It holds one end of a drive belt in a carriage and sets the tension. x is from the carriage's middle, z from the beam's underside.

- Carriage: a bay 41 mm wide from x 36.5 to the end face at 53.5, open below z 50.8, its inner corners rounded to 2.2 mm radius. Its inner wall has M4 threads at y ±14, z 46, and two hollows, 6.5 x 6 mm, at y ±6.5, z 46.5.
- Beam: a track 23.4 mm wide, floor at z 27.5, between two ridges, at y 13 to 19 on either side, with their tops at z 40.
- Toothed clamp under the belt: 18 mm wide, x 22.5 to 52.5, z 28.7 to 35.4, cross pins 2.5 mm at x 27.5 and 47.5, z 31.7.
- Anchor over the belt: 18 mm wide, top at z 40.7, with a 4 mm upright at the end face, M3 screws at y ±5.6, z 46 and a key hole between them.

The belt pulls with up to 310 N at z 35.9. Allow 3 mm of take-up, and lock it against end-stop blows. 1,200 a year.

The belt pulls 10 mm below the screws, so 310 N tips the piece with 3.1 N m. Two tongues, 24 mm long, run in the carriage's hollows and keep it level. With 21 mm engaged they see about 49 MPa in bending, which 6061-T6 bears easily.

The body is 14 mm long in the 17 mm bay, which leaves the 3 mm of take-up. Square inner corners would meet the bay's rounded ones at least 0.1 mm short of that, so its two upright inner edges have a 1 mm chamfer. Two M4 screws draw it in. A central M5 thread takes a counter screw that bears on the bay's wall: it locks the setting and carries a blow straight into the carriage.

Two walls, 1.8 mm thick, hang down beside the clamp and hold its pins. Over them it is 22 mm wide and clears the track by 0.7 mm a side. The walls' pin holes see about 17 MPa.

An 18.4 mm slot takes clamp and anchor, and a 4 mm recess the anchor's upright. The piece is milled from flat bar in four set-ups: outer end, inner end, underside, and one side for the pin holes.

CAD program (CadQuery, mm):

```python
"""Tensioner. Lies in the carriage's bay: two M4 screws draw it in, and a counter screw between them locks it against the carriage.
Two walls carry the belt clamp. The belt pulls below the screws, so two tongues in the carriage's hollows keep it level."""

import math
import cadquery as cq

CLEAR = {3: 3.4, 4: 4.5, 5: 5.5}
EDGE = 0.4  # broken edges and lead-ins
BELT_PITCH, BELT_W, TEETH = 5, 18, 15
BELT_LAND = 0.57
BELT_GAP = 45  # between the ends, under the carriage
PITCH_R = TEETH * BELT_PITCH / (2 * math.pi)
AXLE_Z = 24
LAND_Z = AXLE_Z + PITCH_R - BELT_LAND
CAR_L = 107
CAR_TOP = 54
CAR_UNDER = 41
CHANNEL_Z = 52
VOID_W = 6.5
VOID_H = 6
VOID_Y = 6.5
VOID_Z = (CAR_UNDER + CHANNEL_Z) / 2
TENSIONER_L, TENSIONER_W, TENSIONER_TOP, TENSIONER_R = 14, 38, 50.5, 0.5
TENSIONER_BEVEL = 1  # on the upright inner edges, to clear the bay's round corners
TENSION_Y, ANCHOR_Y, TENSION_Z = 14, 5.6, 46
ANCHOR_THREAD = 7
TONGUE_L, TONGUE_W, TONGUE_H = 24, VOID_W - 0.6, VOID_H - 0.3
WALL_T, WALL_TOP = 1.8, 36.5  # the tensioner's walls beside the belt
ANCHOR_T = 4
ANCHOR_SEAT_W = BELT_W + 0.4
HEEL_Z = CAR_UNDER - 0.3
CLAMP_T = 6.7
CLAMP_X = [BELT_GAP / 2 + k * BELT_PITCH for k in (1, 5)]  # cross pins under two of the clamp's crests
CLAMP_PIN_D, CLAMP_PIN_L, CLAMP_PIN_DOWN = 2.5, ANCHOR_SEAT_W + 2 * WALL_T, 3.7  # ISO 8752


def pair(y, z):
    return [(y, z), (-y, z)]


def block(x, width, bottom, top, length):
    """A block across the carriage's middle, from x inwards."""
    return (
        cq.Workplane("YZ", origin=(x, 0, (bottom + top) / 2))
        .rect(width, top - bottom)
        .extrude(-length)
    )


face = CAR_L / 2
tensioner = (
    block(face, TENSIONER_W, CAR_UNDER, TENSIONER_TOP, TENSIONER_L)
    .edges("|X and >Z")
    .fillet(TENSIONER_R)
    .union(block(face, CLAMP_PIN_L, WALL_TOP, CAR_UNDER, TENSIONER_L))
)
bevels = (
    cq.Workplane("XY")
    .pushPoints([(face - TENSIONER_L, y) for y in (TENSIONER_W / 2, -TENSIONER_W / 2)])
    .polygon(4, 2 * TENSIONER_BEVEL)  # a square set cornerwise on each edge
    .extrude(CAR_TOP)
)
tongues = (
    cq.Workplane("YZ", origin=(face - TENSIONER_L, 0, 0))
    .pushPoints(pair(VOID_Y, VOID_Z))
    .rect(TONGUE_W, TONGUE_H)
    .extrude(-TONGUE_L)
)
tensioner = (
    tensioner.cut(bevels)
    .union(block(face, CLAMP_PIN_L, LAND_Z - CLAMP_T, WALL_TOP, (CAR_L - BELT_GAP) / 2))
    .cut(block(face, ANCHOR_SEAT_W, 0, HEEL_Z, CAR_L / 2))
    .union(tongues)
    .edges("<X")
    .chamfer(EDGE)
    .cut(block(face, ANCHOR_SEAT_W, -CAR_TOP, CAR_TOP, ANCHOR_T))
)
tensioner = (
    tensioner.copyWorkplane(cq.Workplane("YZ", origin=(face, 0, 0)))
    .pushPoints(pair(TENSION_Y, TENSION_Z))
    .hole(CLEAR[4])
    .pushPoints(pair(ANCHOR_Y, TENSION_Z))
    .hole(3, ANCHOR_T + ANCHOR_THREAD)
    .pushPoints([(0, TENSION_Z)])
    .hole(5)
    .copyWorkplane(cq.Workplane("XZ", origin=(0, -TENSIONER_W / 2, 0)))
    .pushPoints([(x, LAND_Z - CLAMP_PIN_DOWN) for x in CLAMP_X])
    .hole(CLAMP_PIN_D)
)

result = tensioner
```
